We need the lower deck of a four-rotor aircraft, 300 a year. Four arms, 6 mm thick, are clamped between it and an upper deck. Datum: midway between the motors, x forward, y to each side.

- Arm screws, M3: (143.3, 32.2), (103, 37), (1.8, 37), (-69, 32.2), (157.3, 9.5), (96.4, 4.6), (14.4, 4.6), (-54, 14.5).
- 3 mm locating pins for the arms: (144.1, 23.2), (101, 28.2), (8.4, 30.9), (-65.1, 24.1).
- 4.2 mm standoffs, held by this part: 30.5 mm square about x 55.5.
- Driver access to M2 cap screws above: 25.5 mm square about x 122.
- A battery plug, 15.6 wide and 8 high, lies midway between the decks from x -70.5 to -48.5 and enters from the tail.
- A 20 mm strap crosses at x -27.5.

Each motor lifts 32 N at y 162. Battery and payload pull down with 41 N. Use is outdoors and dry.

The deck must locate the arms, hold pressed pins and carry bending from side to side. At worst it and a like upper deck slip on the arms and bend singly. The weakest section runs through a strap slot and the plug pocket. Without the pocket's thin floor, 22 mm of full thickness is left there between the outer screws of a rear arm. That gives 32 N × 154 mm / (2 × 14.7 mm³) = 168 MPa in 2 mm sheet, 70% of the yield strength of 240 MPa.

I mill it from 6061-T6. The metal holds pressed pins in reamed holes and clinched standoffs, and the plug needs a pocket that a laser could not cut. The pocket is 1.05 mm deep, because the plug is 2 mm higher than the gap and the upper deck takes the other half. It is open to the tail.

A round lobe surrounds each outer arm screw; between lobes the edge draws in to save mass. The strap gets two slots of 28 × 7 mm with rounded corners. Screw holes are 3.2 mm, so the pins alone locate the arms.

The part in FreeCAD (millimetres):

```python
"""Bottom plate."""

import math
import FreeCAD as App
import Part
from FreeCAD import Vector

PLATE_T, ARM_T = 2, 6
M3_FREE = 3.2
STANDOFF_D = 4.2
DOWEL_D = 3
DOWEL_BACK = 9
MOTOR_X, MOTOR_Y = 132, 162
FRONT_MOTOR, REAR_MOTOR = (MOTOR_X, MOTOR_Y), (-MOTOR_X, MOTOR_Y)
FRONT_THIN = (FRONT_MOTOR, (143.3, 32.2), 10.5)
FRONT_WIDE = (FRONT_MOTOR, (103, 37), 13)
REAR_THIN = (REAR_MOTOR, (1.8, 37), 10)
REAR_WIDE = (REAR_MOTOR, (-69, 32.2), 13)
STRUTS = (REAR_WIDE, REAR_THIN, FRONT_WIDE, FRONT_THIN)
BODY_HALF = 22
TAIL_X = -70.5
NOSE_HALF = 16.5
CHIN_X = 167
SLOT_X, SLOT_Y, SLOT_L, SLOT_W, SLOT_R = -27.5, 7.7, 28, 7, 2.5  # for a 20 mm battery strap
STACK_X, STACK_PITCH = 55.5, 30.5  # 30.5 mm flight-stack pattern
VTX_X, VTX_PITCH, VTX_ACCESS = 122, 25.5, 4.5  # 25.5 mm transmitter pattern
FRONT_POST_X, REAR_POST_X, POST_SCREW_Y = 96.4, 14.4, 4.6
CHEEK_SCREW = (157.3, 9.5)
BRACKET_SCREW = (-54, 14.5)
PLUG_W = 15.6
PLUG_T = 8
PLUG_L = 16
SHEATH_L = 6
PLUG_PLAY = 0.05
PLUG_POCKET = (PLUG_T - ARM_T) / 2 + PLUG_PLAY


def outline(corners):
    """A flat face through corners (x, y) or (x, y, radius)."""
    points, edges, ends = [Vector(c[0], c[1], 0) for c in corners], [], []
    for k, (p, c) in enumerate(zip(points, corners)):
        if len(c) < 3:
            ends.append((p,))
            continue
        a, b = (points[k - 1] - p).normalize(), (points[(k + 1) % len(points)] - p).normalize()
        r, half = c[2], a.getAngle(b) / 2
        start, end = p + a * (r / math.tan(half)), p + b * (r / math.tan(half))
        middle = p + (a + b).normalize() * (r * (1 / math.sin(half) - 1))
        if ends and (start - ends[-1][-1]).Length < 1e-6:
            # two roundings that meet form the round end of a lobe
            ends[-1] = (ends[-1][0], start, end)
        else:
            ends.append((start, middle, end))
    for last, this in zip(ends[-1:] + ends, ends):
        edges.append(Part.LineSegment(last[-1], this[0]).toShape())
        if len(this) > 1:
            edges.append(Part.Arc(*this).toShape())
    return Part.Face(Part.Wire(edges))


def mirrored(half):
    """The corners of one side, followed by those of the other."""
    return [*half, *((c[0], -c[1], *c[2:]) for c in reversed(half) if c[1])]


def pairs(*places):
    return [(x, side * y) for x, y in places for side in (1, -1)]


def square(x, pitch):
    return pairs((x + pitch / 2, pitch / 2), (x - pitch / 2, pitch / 2))


def heading(strut):
    return (Vector(*strut[0]) - Vector(*strut[1])).normalize()


def on_strut(strut, along, across):
    """A point from the strut's screw: along it toward the motor, and across it toward the nose."""
    u = heading(strut)
    p = Vector(*strut[1]) + u * along + Vector(u.y, -u.x, 0) * across
    return p.x, p.y


def strut_edge(strut, side, y=None, x=None):
    """Where the strut's forward (1) or rearward (-1) edge reaches y or x."""
    p, u = Vector(*on_strut(strut, 0, side * strut[2] / 2)), heading(strut)
    q = p + u * ((y - p.y) / u.y if x is None else (x - p.x) / u.x)
    return q.x, q.y


LOBE_SCREWS = pairs(*(s[1] for s in STRUTS))
POST_SCREWS = pairs((FRONT_POST_X, POST_SCREW_Y), (REAR_POST_X, POST_SCREW_Y))
ROOT_SCREWS = POST_SCREWS + pairs(CHEEK_SCREW, BRACKET_SCREW)
STACK_SCREWS, VTX_SCREWS = square(STACK_X, STACK_PITCH), square(VTX_X, VTX_PITCH)
DOWELS = pairs(*(on_strut(s, -DOWEL_BACK, 0) for s in STRUTS))


def plug_pocket():
    """Open to the tail."""
    half = PLUG_W / 2 + 2 * PLUG_PLAY
    return outline(mirrored([(TAIL_X - 1, half + 1), (TAIL_X + 1, half), (TAIL_X + PLUG_L + SHEATH_L + 0.2, half, 2.1)]))


def plate_outline(nose_x):
    """The body, with a lobe over each of the eight struts."""
    feet = [((*strut_edge(REAR_WIDE, -1, x=TAIL_X), 4), (*strut_edge(REAR_WIDE, 1, BODY_HALF), 5)),
            ((*strut_edge(REAR_THIN, -1, BODY_HALF), 5), (*strut_edge(REAR_THIN, 1, BODY_HALF), 15)),
            ((*strut_edge(FRONT_WIDE, -1, BODY_HALF), 5), (*strut_edge(FRONT_WIDE, 1, BODY_HALF), 5)),
            ((*strut_edge(FRONT_THIN, -1, BODY_HALF), 6), (*strut_edge(FRONT_THIN, 1, NOSE_HALF), 3))]
    half = []
    for strut, (rear, front) in zip(STRUTS, feet):
        r = strut[2] / 2
        half += [rear, (*on_strut(strut, r, -r), r), (*on_strut(strut, r, r), r), front]
    return outline(mirrored([*half, (nose_x, NOSE_HALF, 2)]))


def holes(places, diameter):
    return [Part.makeCylinder(diameter / 2, PLATE_T + 2, Vector(x, y, -1)) for x, y in places]


def strap_slot(x, y):
    dx, dy = SLOT_L / 2, SLOT_W / 2
    face = outline([(x - dx, y - dy, SLOT_R), (x + dx, y - dy, SLOT_R), (x + dx, y + dy, SLOT_R), (x - dx, y + dy, SLOT_R)])
    return face.translated(Vector(0, 0, -1)).extrude(Vector(0, 0, PLATE_T + 2))


plate = plate_outline(CHIN_X).extrude(Vector(0, 0, PLATE_T))
cuts = holes(LOBE_SCREWS + ROOT_SCREWS, M3_FREE)
cuts += holes(STACK_SCREWS, STANDOFF_D)
cuts += holes(DOWELS, DOWEL_D)  # reamed for a press fit
cuts += holes(VTX_SCREWS, VTX_ACCESS)  # for the driver
cuts += [strap_slot(x, y) for x, y in pairs((SLOT_X, SLOT_Y))]
plate = plate.cut(cuts)
plate = plate.cut(plug_pocket().translated(Vector(0, 0, PLATE_T - PLUG_POCKET)).extrude(Vector(0, 0, PLUG_POCKET + 1)))

result = plate.removeSplitter()
Part.show(result)
```
